In two of the robot's joints, cables pass through a hollow motor shaft inside a plastic tube. The tube is fixed at one end only. If the cables pull it aside, its free end would rub on the shaft, which turns at up to 3000 rpm. We want something that catches it first.

The tube is 21.7 mm across and turns with the arm, at no more than 150 degrees a second. The shaft's bore is 24 mm. Just behind the shaft's end, the encoder has three posts, 5 mm thick and 8 mm tall, on a 42 mm circle; a circuit board is screwed onto them. The part must live in those 8 mm. The tube is pushed in later, from the shaft's side, and nobody can see its end. Loads are a few newtons. We need 80 a year.

The catcher must touch the tube before the shaft does. A bore of 23 mm leaves the tube 0.65 mm to move, against 1.15 mm in the shaft. The tube then rubs on a part that stands still, at the arm's slow speed.

The ring is 28 mm across and 5 mm thick. Three arms, 5 mm wide, join it to sleeves that slip over the encoder's posts with a bore of 5.2 mm. The sleeves are 8 mm tall, as tall as the posts, so the board keeps them in place and no further screws are needed. Between the arms, wires and air can pass.

On the shaft's side the bore opens by 1 mm all round, to guide the unseen tube end in. PA12 slides well and doesn't conduct. Powder printing makes the ring, arms and sleeves in one piece without a tool, which suits 80 a year.

CAD program (FreeCAD, mm):

```python
"""Large tube bush. Catches the cable tube's free end half way to the shaft, if the harness pulls it aside; it sits on the encoder's posts, under the board."""

import math
import FreeCAD as App
import Part
from FreeCAD import Vector

Z = Vector(0, 0, 1)


def ring(d, count, start=0, centre=(0, 0)):
    """Points on a bolt circle."""
    turns = [math.radians(start + 360 * k / count) for k in range(count)]
    return [(centre[0] + d / 2 * math.cos(a), centre[1] + d / 2 * math.sin(a)) for a in turns]


BOARD_POST = 8
BOARD_HOLES = ring(42, 3, 60)

hollow = 24
tube = 22


def turn(*profile):
    """Revolves corners (radius, z) about z."""
    points = [Vector(r, 0, z) for r, z in profile]
    face = Part.Face(Part.makePolygon(points + points[:1]))
    return face.revolve(Vector(0, 0, 0), Z, 360)


def rod(d, z0, z1, points=((0, 0),)):
    return [Part.makeCylinder(d / 2, z1 - z0, Vector(x, y, z0)) for x, y in points]


post_r, bore = math.hypot(*BOARD_HOLES[0]), (tube + hollow) / 4

body = rod(tube + 6, 0, 5)[0]
arms = [
    Part.makeBox(post_r, 5, 4, Vector(0, -2.5, 0)).rotated(Vector(0, 0, 0), Z, angle)
    for angle in (60, 180, 300)
]
posts = rod(8, 0, BOARD_POST, BOARD_HOLES)
bush = body.multiFuse(arms + posts).removeSplitter()

for hole in rod(5.2, 0, BOARD_POST, BOARD_HOLES):
    bush = bush.cut(hole)
bush = bush.cut(turn((0, 0), (bore + 1, 0), (bore, 1), (bore, 5), (0, 5)))

result = bush.removeSplitter()
Part.show(result)
```
